A 4.3 kg swing arm turns by hand on a fixed post of 48 mm diameter, and this part lies between the arm's steel sleeve and the flat top of a steel cone, so that the two do not rub. The sleeve is painted, 60 mm across and 50 mm in the bore, and its flat foot bears between 54 and 59 mm diameter about the post's axis; at worst it presses down with the arm's weight plus 1,000 N from a tyre, tipped by up to 0.5°. The user drops the part over the post by hand, in a garage with water and soap about, and 4,000 are made a year.

This is a slow, unlubricated bearing with a small load: 1,040 N on the foot's 440 mm² is 2.4 MPa in the mean, and more at one edge while the sleeve is tipped. Acetal carries the mean easily, gives a little at the edge, slides dry on steel and takes up little water. The sleeve's foot is painted, though, so the ring meets paint there until it rubs off. Wear at that edge is to be tested, the paint's as well as the ring's.

A plain flat ring is enough. The 50 mm bore drops over the post with 1 mm to spare all round, and the 60 mm outside matches the sleeve. The sleeve has the same play, so the ring stands out by 2 mm at most, when the two lie against opposite sides of the post. At 3 mm it is stiff enough to handle and takes little of the post's height. I cut it by laser from sheet, bore first; 4,000 a year do not call for a mould. It needs no fastening, as the sleeve's weight keeps it in place.

The model, in CadQuery:

```python
"""Thrust ring."""

import cadquery as cq

PIVOT_D = 60
PIVOT_WALL = 5
RING_T = 3  # a loose thrust washer on the post, between the sleeve and the stand's cone


result = (
    cq.Workplane("XY")
    .circle(PIVOT_D / 2)
    .circle(PIVOT_D / 2 - PIVOT_WALL)
    .extrude(RING_T)
)
```
